- Fixed contact and cable connection in one, for the middle pole of a 400 V switch. One stands above the rotor and one below: 40,000 a year.
- Carries 250 A, and 8 kA for 1 s.
- Datum: rotor axis, measured outward along the terminal's centreline.
- Two sprung blades, 14 mm wide, reach 28 mm from the axis and grip both faces, 3 mm apart. At ON they lie 15° to one side, and they swing 70° further that way to open. Open, they rest 2.2 mm apart and must ride on again. An arc chute's plates start 25 mm from the axis on that side.
- The rotor's drum has a 14 mm radius.
- Insulating shells, 36 mm deep, clamp both faces between 26.5 and 43 mm. Posts in their corners can take torque.
- A 6 mm insulating tube crosses at 35 mm and must carry no load.
- Lug: M10, 25 mm wide, bolt at 69.5 mm, flat in the blades' plane, tightened to 40 N·m. Nothing may pass 95 mm.

Blades and lug lie in one plane, so a flat blank does the whole job: 3 mm ETP copper, stamped and silvered for low contact resistance.

- **Section:** the palm is 25 x 3 mm, so 250 / 75 = 3.3 A/mm². Inside the housing the body widens to 28 mm, and to 32.5 mm across the ears, which leaves 26 mm of copper beside the tube's hole.
- **Ears:** 32.5 mm across and 8 mm long, centred at 35 mm. They bear in the corner posts, so lug torque does not rest on clamping friction alone.
- **Tube hole:** 6.5 mm, leaving 0.25 mm all round the tube.
- **Contact end:** it starts 19 mm from the axis, 5 mm clear of the drum. The edges slant by 30° from an 18 mm nose, so the blades leave last at the outer corner, about 26 mm out, next to the chute.
- **Lead-in:** the slanted edges are bevelled over 4 mm to 1 mm thick, which enters the 2.2 mm gap between open blades.
- **Symmetry:** both edges are alike, so it fits either way up.

The part in CadQuery (millimetres):

```python
"""Straight terminal."""

from math import cos, radians, sin, tan
import cadquery as cq

CASE_H = 86
TIE_AT = 35
BAR_W, BAR_T, BAR_HOLE, BAR_REACH = 25, 3, 10.5, 82
CONTACT_AT, CONTACT_W, EAR_W, EAR_L, TUBE_HOLE = 19, 28, 32.5, 8, 6.5
NOSE_W, NOSE_ANGLE = 18, 30  # the blades meet a slanted edge, and leave it last at the chute
BEVEL_L, BEVEL_T = 4, 1
JOGGLE_AT = 45
BAR_HOLE_AT = BAR_REACH - BAR_W / 2


def polar(radius, angle):
    return cq.Vector(radius * cos(radians(angle)), radius * sin(radians(angle)), 0)


def lead_in(way=1):
    """The ends of a terminal's slanted edge."""
    return [(CONTACT_AT, way * NOSE_W / 2), (CONTACT_AT + (CONTACT_W - NOSE_W) / 2 * tan(radians(NOSE_ANGLE)), way * CONTACT_W / 2)]


def terminal_outline():
    """The corners of a terminal, as (x, y, corner radius)."""
    side, ear, low, high = CONTACT_W / 2, EAR_W / 2, TIE_AT - EAR_L / 2, TIE_AT + EAR_L / 2
    half = [(BAR_REACH, BAR_W / 2, 1.5), (JOGGLE_AT - 0.5, BAR_W / 2, 1), (CASE_H / 2, side, 1),
            (high, side, 0.8), (high, ear, 0.8), (low, ear, 0.8), (low, side, 0.8), *[(x, y, 1.5) for x, y in lead_in()[::-1]]]
    return half + [(x, -y, radius) for x, y, radius in half[::-1]]


corners = terminal_outline()
part = cq.Workplane("XY").polyline([c[:2] for c in corners]).close().extrude(BAR_T)
for x, y, radius in corners:
    part = part.edges("|Z").edges(cq.selectors.NearestToPointSelector((x, y, BAR_T / 2))).fillet(radius)

for way in (-1, 1):
    inward = polar(1, -way * NOSE_ANGLE)
    plane = cq.Plane(origin=(*lead_in(way)[0], BAR_T / 2), xDir=inward, normal=inward.cross(cq.Vector(0, 0, 1)))
    bevel = (
        cq.Workplane(plane)
        .polyline([(0, BAR_T / 2 - BEVEL_T), (BEVEL_L, BAR_T / 2), (0, BAR_T / 2)]).close()
        .polyline([(0, BEVEL_T - BAR_T / 2), (BEVEL_L, -BAR_T / 2), (0, -BAR_T / 2)]).close()
        .extrude(CONTACT_W, both=True)
    )
    part = part.cut(bevel)

result = (
    part.faces(">Z").workplane(origin=(0, 0, 0))
    .pushPoints([(BAR_HOLE_AT, 0)]).hole(BAR_HOLE)
    .pushPoints([(TIE_AT, 0)]).hole(TUBE_HOLE)
)
```
